At each rear corner of a carrier's deck, an upright 8 mm lug holds one foot of a lifting arm. It is fixed to the deck's rear beam and runs 113 mm forward from the beam's front face, just under the 2.5 mm deck sheet. A part is needed that joins lug and beam to that sheet, which has two 11 mm holes 55 and 93 mm ahead of the beam's face and 16 mm inboard of the lug. The arm's worst lift sends about 3 kN along the machine and 1.5 kN vertically through this joint. The track passes 49 mm below the sheet. The deck has two such corners, so 200 are needed a year.

The lug stands on edge and the sheet lies flat, so the lug needs a flange. A flat S355 bar shape, 113 x 32 x 10 mm, does that. One long edge is welded to the lug, and one end to the beam.

The bolt line runs down its middle, 16 mm from the lug, which leaves room for a socket on an M10 nut. The two 11 mm holes match those in the sheet.

10 mm is more than the load asks: 1.5 kN at 16 mm, spread over 113 mm of weld, bends the strap with only 13 MPa. With nuts below it, the strap stays well clear of the track.

It is cut by laser, holes included, then tumbled to break its edges, and powder coated with the deck.

CAD program (build123d, mm):

```python
"""Corner strap. x runs rearward, and the beam's front face lies at x = 1235; y = 0 is the bolt line, and z = 0 the underside."""

from build123d import *

DECK_S = (188, 1275)
RIB_Y = 497
REAR_BEAM = (40, 80, 3)
CORNER_BOLTS, CORNER_Y = (1142, 1180), 481


def holes(points, d):
    with Locations(*points):
        Circle(d / 2, mode=Mode.SUBTRACT)


RUNNER_END = DECK_S[1] - REAR_BEAM[0]

with BuildPart() as strap:
    with BuildSketch():
        with Locations(((CORNER_BOLTS[0] - 20 + RUNNER_END) / 2, 0)):
            Rectangle(RUNNER_END - CORNER_BOLTS[0] + 20, 2 * (RIB_Y - CORNER_Y))
        holes([(s, 0) for s in CORNER_BOLTS], 11)
    extrude(amount=10)

result = strap.part
```
